- A replaceable insert in a waterjet cutting head, in which the jet sucks in garnet and carries it into the mixing tube.
- Datum: the point where the upright jet axis meets the level garnet axis.
- The head has a 12 mm cross bore along the garnet axis. It ends 8 mm behind the datum, and from there a 3.5 mm hole leads on through the head's back, to push the insert out. In front, the garnet inlet's nose closes it at 8 mm, with a 4.5 mm bore.
- From below comes the mixing tube, 7.62 mm across, up to 3.5 mm under the datum. Its mouth is 4.4 mm wide.
- From above comes the orifice mount's stem, 7.61 mm across, down to 3.8 mm over the datum.
- Both are put in after the insert, and drawn out before it.
- The jet is 0.35 mm wide at 910 m/s, with 0.35 kg of garnet a minute.
- 60 a year for new machines.

Garnet would eat the head's own walls, so the mixing happens in an insert that can be pushed out and renewed. It must resist grit and still be made on ordinary machines. D2 is turned and drilled soft, then hardened to 60 HRC. It hardens in air, which distorts it little, and the outside is ground afterwards to 11.97 mm for the 12 mm bore.

A plain cylinder could turn in its bore and put its passage across the jet. Two sockets of 7.7 mm prevent that. Tube and stem stand in them, and hold the insert in line both round its axis and along it. The lower socket's floor is also the tube's stop. The upper one leaves the stem 0.3 mm, so that the two never fight over the height.

The passage is a T of 4.5 mm bores. It matches the inlet's bore and is only 0.1 mm wider than the tube's 4.4 mm mouth, so hardly any of the tube's rim stands in the garnet's way.

The model, in build123d:

```python
"""Mixing chamber. A wear insert with a T bore, along y. The mixing tube and the orifice mount's stem stand in its sockets, and keep it in line with the jet."""

from build123d import *

Y = Vector(0, 1, 0)
Z = Vector(0, 0, 1)
SIDES = (1, -1)  # above, below
CHAMBER_D = 12
CHAMBER_L = 16
CHAMBER_BORE = 4.5
CHAMBER_FLOOR = 3.5  # of its two sockets, from its axis
CHAMBER_SOCKET = 7.7


def boss(d, length, spots, along, mode=Mode.ADD):
    with Locations(*[Plane(spot, z_dir=along) for spot in spots]):
        Cylinder(d / 2, length, align=(Align.CENTER, Align.CENTER, Align.MIN), mode=mode)


def drill(d, depth, spots, along):
    boss(d, depth, spots, along, Mode.SUBTRACT)


def outline(points):
    """A polygon of (u, v) or (u, v, corner radius)."""
    area = sum(a[0] * b[1] - b[0] * a[1] for a, b in zip(points, [*points[1:], points[0]]))
    with BuildSketch() as sketch:
        Polygon(*[p[:2] for p in (points if area > 0 else points[::-1])], align=None)
        for radius in sorted({p[2] for p in points if len(p) > 2 and p[2]}):
            corners = [Vector(p[:2]) for p in points if len(p) > 2 and p[2] == radius]
            fillet([v for v in sketch.vertices() if any((Vector(v) - c).length < 1e-4 for c in corners)], radius)
    return sketch.sketch


def turned(profile, spot=(0, 0, 0), along=Z, mode=Mode.ADD):
    """Revolves (radius, height) about the line through spot."""
    revolve(Plane(spot, z_dir=along) * (Plane.XZ * outline(profile)), Axis(spot, along), mode=mode)


r, half = (CHAMBER_D - 0.03) / 2, CHAMBER_L / 2
with BuildPart() as part:
    turned([(0, -half), (r - 0.3, -half), (r, 0.3 - half), (r, half - 0.3), (r - 0.3, half), (0, half)], along=Y)
    drill(CHAMBER_BORE, CHAMBER_D, [(0, 0, -CHAMBER_D / 2)], Z)
    drill(CHAMBER_BORE, half, [(0, 0, 0)], -Y)
    for s in SIDES:
        drill(CHAMBER_SOCKET, CHAMBER_D / 2, [(0, 0, s * CHAMBER_FLOOR)], Z * s)

result = part.part
```
